This is the moving half of a concealed hinge on a flush steel cabinet door. With the door shut, take the 6 mm pin's axis as datum, x toward the hinge side and z outward. The door's back lies at z = 6, and its edge at x = -15.8. The surrounding trim, 2.5 mm thick, has its back at z = 6 and its opening's edge at x = -13.3.

The door must swing 123.5 degrees out, and the trim's edge mustn't stop it earlier. A wiring channel fills the space inward of x = -21.5 below z = -1. The fixed half leaves 42.6 mm along the pin. Two hinges share a push of 50 N on the fully open door, 338 mm from the pins. The strap is fixed to the door's back. 8,000 are needed a year.

As the door opens, the trim's edge has to enter the hinge. Its far corner lies √(13.3² + 8.5²) = 15.8 mm from the pin. So the strap runs round the pin as a gooseneck of 17.5 mm inner radius, which clears that corner by 1.7 mm. Its outer radius of 20 mm stays 1.5 mm off the wiring channel.

From the gooseneck, one end becomes a flat pad for welding to the door. The other returns to the pin and curls 295 degrees round it, with a 6.2 mm bore. The arm before the curl is angled to meet the opening's edge at 123.5 degrees, so that it helps to stop the door.

The push acts 341 mm from the arm where it meets the trim, and gives 50 x 0.341 / 2 = 8.5 N m a strap. Over 42 x 2.5 mm, that is 195 MPa. Mild steel would have little in hand, so I use S355 in a grade for cold forming. A progressive die makes the bends and curl repeatable.

The part in CadQuery (millimetres):

```python
"""Hinge strap. About its pin, with the door shut."""

import cadquery as cq
from math import asin, atan, cos, degrees, hypot, radians, sin, sqrt, tan

TRIM_T = 2.5
OPENING_W = 327
DOOR_SIDE_GAP = 2.5
DOOR_OPEN = 123.5
HINGE_W, HINGE_T = 42, 2.5  # of the straps
HINGE_PAD, HINGE_FLAT, GOOSENECK_R = 36, 2.75, 17.5
PIN_D = 6
PIN_PLAY = 0.2
LEAF_T = 3
CURL = 295
PIN_DOWN = LEAF_T + PIN_D / 2
HINGE_X = OPENING_W / 2 - DOOR_SIDE_GAP + (PIN_DOWN + TRIM_T) * tan(radians(DOOR_OPEN / 2))  # of the pins: the open door's edge lands on the trim


def way(angle):
    return cq.Vector(cos(radians(angle)), sin(radians(angle)))


def strip_section(plane, start, heading, steps, t):
    """Section of a bent strip, whose metal lies left of the path. Steps: (flat, bend to the left, inner radius)."""
    here = cq.Vector(*start)
    right, left = [], []  # three points for each bend's arc
    corner = here + way(heading + 90) * t
    for flat, bend, radius in steps:
        ahead = here + way(heading) * flat
        reach = radius + t if bend > 0 else -radius
        centre = ahead + way(heading + 90) * reach
        for side, r in ((right, reach), (left, reach - t)):
            side.extend(centre - way(heading + 90 + bend * k) * r for k in (0, 0.5, 1))
        heading += bend
        here = right[-1]

    # out along the right side, back along the left
    outline = right + left[::-1]
    section = cq.Workplane(plane).moveTo(*start)
    for a, middle, b in zip(outline[::3], outline[1::3], outline[2::3]):
        section = section.lineTo(a.x, a.y).threePointArc(middle, b)
    return section.lineTo(corner.x, corner.y).close()


def hinge_strap_steps():
    """Pad, gooseneck about the pin, arm and knuckle. The arm meets the opening's edge as the door's edge lands on the trim."""
    t, flat, knuckle = HINGE_T, HINGE_FLAT, (PIN_D + PIN_PLAY) / 2
    lift = PIN_DOWN - 2 * t  # of the first bend's centre above the pin
    edge = hypot(HINGE_X - OPENING_W / 2, PIN_DOWN)
    outside, inside = GOOSENECK_R + 2 * t, GOOSENECK_R - t
    first, second = hypot(outside, flat), hypot(inside, flat)
    neck_from = 180 - degrees(asin(lift / first) - atan(flat / outside))
    arm = 180 + DOOR_OPEN - degrees(asin(PIN_DOWN / edge) + asin(knuckle / edge))
    elbow = arm + degrees(asin((knuckle - t) / second))
    neck_to = elbow - degrees(atan(flat / inside))
    return [(HINGE_PAD - sqrt(first ** 2 - lift ** 2), neck_from - 270, t),
            (flat, neck_to - neck_from, GOOSENECK_R),
            (flat, arm + 90 - neck_to, t),
            (sqrt(second ** 2 - (knuckle - t) ** 2), CURL, knuckle)]


result = strip_section(
    "XZ", (-HINGE_PAD, PIN_DOWN - HINGE_T), 0, hinge_strap_steps(), HINGE_T
).extrude(HINGE_W / 2, both=True)
```
